Required: a fitting that joins a dummy hose to the lower end of a wooden door handle on a children's cupboard, 2,000 a year. No water flows.

Datum: the handle's flat lower end, 25 mm thick, beech with upright grain. It has a 12 mm hole, 25 deep. A 3 mm spring pin, 20 long and centred in the handle's thickness, crosses the hole 16 mm above the datum. Epoxy fills the play.

The hose ends in a conical nut with a G1/2 female thread, 7 mm deep down to its washer. When it is tight on the washer, the nut's rim must stay 4 mm below the handle, so that it never rubs the lacquer.

A child of 25 kg may hang on the hose: 250 N straight down. The metal between nut and handle is visible and touched, so it must not rust or contain lead.

The nut seats on this piece's end, so the end's position sets the gap: 7 mm of nut plus 4 mm of air makes a nipple 11 mm long. The G1/2 thread covers the outer 9 mm, and the 2 mm next to the handle stay plain. A 1.2 mm chamfer starts the nut.

Above the shoulder a plain spigot, 11.8 mm in diameter and 24 long, goes into the 12 mm hole. That leaves a film for the epoxy and 1 mm at the bottom. The shoulder, 21 mm across, fits within the 25 mm handle.

The pin alone can carry the child. It has 4 mm of wood on each side of the hole, or 24 mm², so 250 N presses with 10 MPa along the grain, where beech bears roughly 50.

Aluminium 6061-T6 is free of lead and needs no plating indoors. The piece is turned from bar, threaded and cross-drilled.

The model, in FreeCAD:

```python
"""Grip stub."""

import FreeCAD as App
import Part
from FreeCAD import Vector

CHAMFER = 0.5
CROSS_D = 3
SPIGOT_PIN = 16
G_D = 20.955
G_START = 1.2
G_NUT_DEEP = 7
CONE_GAP = 4
NIPPLE_L = G_NUT_DEEP + CONE_GAP
SPIGOT_D = 11.8
SPIGOT_L = 24


def cross_hole(z):
    center = Vector(0, 0, z)
    right = Part.makeCylinder(CROSS_D / 2, SPIGOT_D, center, Vector(1, 0, 0))
    left = Part.makeCylinder(CROSS_D / 2, SPIGOT_D, center, Vector(-1, 0, 0))
    return right.fuse(left)


def chamfered_rod(diameter, length, direction, chamfer):
    rod = Part.makeCylinder(diameter / 2, length, Vector(0, 0, 0), direction)
    far_end = rod.Faces[1]
    return rod.makeChamfer(chamfer, far_end.Edges)


nipple = chamfered_rod(G_D, NIPPLE_L, Vector(0, 0, -1), G_START)

spigot = chamfered_rod(SPIGOT_D, SPIGOT_L, Vector(0, 0, 1), CHAMFER)

result = nipple.fuse(spigot).cut(cross_hole(SPIGOT_PIN))
Part.show(result)
```
